A small post under a lifter's carriage works the limit switches at both ends of travel, and is the last stop if the upper one fails. Heights are measured down from the carriage's underside.

- Carriage: aluminium, M5 thread 8.5 mm deep.
- Base: its face lies 17.5 mm down.
- Switch levers: 4 mm wide, from 12.3 to 16.3 mm down. At each end of travel the pressed lever must lie 6 mm from the post's axis.
- Rubber buffer: 24 mm across, from 9.5 to 17.5 mm down. At the upper end of travel its axis is 23 mm from the post's; at least 4 mm must stay free.
- Blow on the buffer if the switch fails: up to 1.5 kN, an estimate.
- The post must not work loose.
- 800 a year.

The levers set the diameter at 12 mm and the base limits the length: 16 mm leaves 1.5 mm of air and still covers most of each lever. The gap to the buffer is then 23 - 6 - 12 = 5 mm.

The blow lands about 13 mm below the carriage, so it bends the joint with 1.5 kN × 13 mm = 19.5 N m. Tightened with 4 N m, the M5 stud pulls with about 4 kN. Over the 6 mm from axis to rim that resists 24 N m, so the dog should not tip, though one edge of the joint may lift for an instant; this is to be tested. Medium threadlocker on the stud keeps the dog from working loose.

That pull stresses the 3.8 mm neck to 350 MPa, more than soft stainless would stand. The dog is therefore 42CrMo4, turned, then hardened and tempered to 32 HRC and blackened. A 4 mm hexagon socket is broached in its lower end.

The model, in build123d:

```python
"""Limit dog. It is also the pin of the top stop: hardened and tempered to 32 HRC, and tightened with 4 N m.

It is built upside down: z = 0 is its seat on the carriage's underside, and Z points to the base.
"""

from build123d import *

LEAD_IN = 0.5
DOG_M = 5
STUD_L, STUD_NECK_L, STUD_NECK_D, KEY_AF, KEY_DEPTH = 7, 1.5, {4: 3, 5: 3.8}, {4: 3, 5: 4}, 2.5  # by the stud's thread
DOG_D = 12
DOG_L = 16
UP = (Align.CENTER, Align.CENTER, Align.MIN)


def disc(d, start, end, mode=Mode.ADD):
    with Locations((0, 0, start)):
        Cylinder(d / 2, end - start, align=UP, mode=mode)


def turned(*points):
    """The half section through (radius, z) points, to be revolved about Z."""
    with BuildSketch(Plane.XZ) as section:
        with BuildLine():
            Polyline(*points, close=True)
        make_face()
    return section.sketch


def hexagon(across_flats, z):
    with BuildSketch(Plane.XY.offset(z)) as outline:
        RegularPolygon(across_flats / 2, 6, major_radius=False)
    return outline.sketch


def stud(d):
    """The half section of a threaded stud below z = 0, with its relief."""
    neck = STUD_NECK_D[d] / 2
    return [(0, -STUD_L), (d / 2 - LEAD_IN, -STUD_L), (d / 2, LEAD_IN - STUD_L), (d / 2, -STUD_NECK_L), (neck, -STUD_NECK_L), (neck, 0)]


def key_socket(d, top):
    """A hexagon socket with chip room under it."""
    extrude(hexagon(KEY_AF[d], top), amount=-KEY_DEPTH, mode=Mode.SUBTRACT)
    disc(KEY_AF[d], top - KEY_DEPTH - LEAD_IN, top, Mode.SUBTRACT)


with BuildPart() as dog:
    revolve(turned(*stud(DOG_M), (DOG_D / 2, 0), (DOG_D / 2, DOG_L - LEAD_IN), (DOG_D / 2 - LEAD_IN, DOG_L), (0, DOG_L)), Axis.Z)
    key_socket(DOG_M, DOG_L)

result = dog.part
```
